People round a robot need to see its state from any side. The light comes from eight lamps inside the tool head, and this part brings it out. It also has to keep dust and splashes out of the head, to IP54.

It lies between two flat aluminium faces that are screwed together, metal to metal, and leave a gap of 3.5 mm. Take the lower face as datum. Both faces have a 0.3 mm chamfer at the outside, and the upper one has a 0.5 mm chamfer at its inner edge, which is 107 mm across. Inside the gap is a spigot of 106.9 mm. It is cut by eight slots, 10 mm wide, from 22.5° at 45° steps, through which the lamps shine outward. The head is 113 mm across, and nothing should stand out from it. The head is opened for repairs now and then. No load beyond being clamped. 400 a year.

One part has to pass light and seal a joint that is opened again, so it is moulded in translucent silicone. A clear rigid ring would need a gasket on each side.

It is a plain ring, 107 mm inside and 111.5 outside, so the spigot centres it and it ends 0.75 mm inside the head's edge until it is squeezed. That leaves a flat band to seal on, 2.25 mm wide on the lower face and, beside the inner chamfer, 1.75 on the upper.

It is 4 mm high for a gap of 3.5. The screws squeeze it by 0.5 mm, an eighth, and then stop on metal, so the squeeze is the same after every repair. The ring runs unbroken across the eight slots. Each lamp lights it from inside, and the milky rubber spreads the light between them.

The 0.75 mm is room to swell. Rubber keeps its volume, so the squeezed section grows from 2.25 mm to 2.25 × 4 / 3.5 = 2.57 mm wide, and the spigot sends it outward: by 0.3 mm on average and about 0.5 at mid-height, which stays within the 0.75 mm that is free. A ring as wide as the head, 113 mm, would grow from 3 mm to 3.4 and stand out by about 0.4 mm, and more at mid-height.

The model, in CadQuery:

```python
"""Light ring. Translucent silicone, squeezed by an eighth between the head's two faces.

Z points up, and the lower face is at z = -16.5. The ring is drawn unsqueezed, so it reaches 0.25 past each face and ends 0.75 inside the head's edge.
"""

import cadquery as cq

HEAD_D = 113
HEAD_BASE_T, LIGHT_H, LIGHT_BORE = 13, 3.5, 107
LIGHT_SQUEEZE = 0.5  # the soft light ring seals the head
LIGHT_SWELL = 0.75  # room inside the head's edge, into which the squeezed ring swells

result = (
    cq.Workplane("XY", origin=(0, 0, -HEAD_BASE_T - LIGHT_H - LIGHT_SQUEEZE / 2))
    .circle(HEAD_D / 2 - LIGHT_SWELL)
    .circle(LIGHT_BORE / 2)
    .extrude(LIGHT_H + LIGHT_SQUEEZE)
)
```
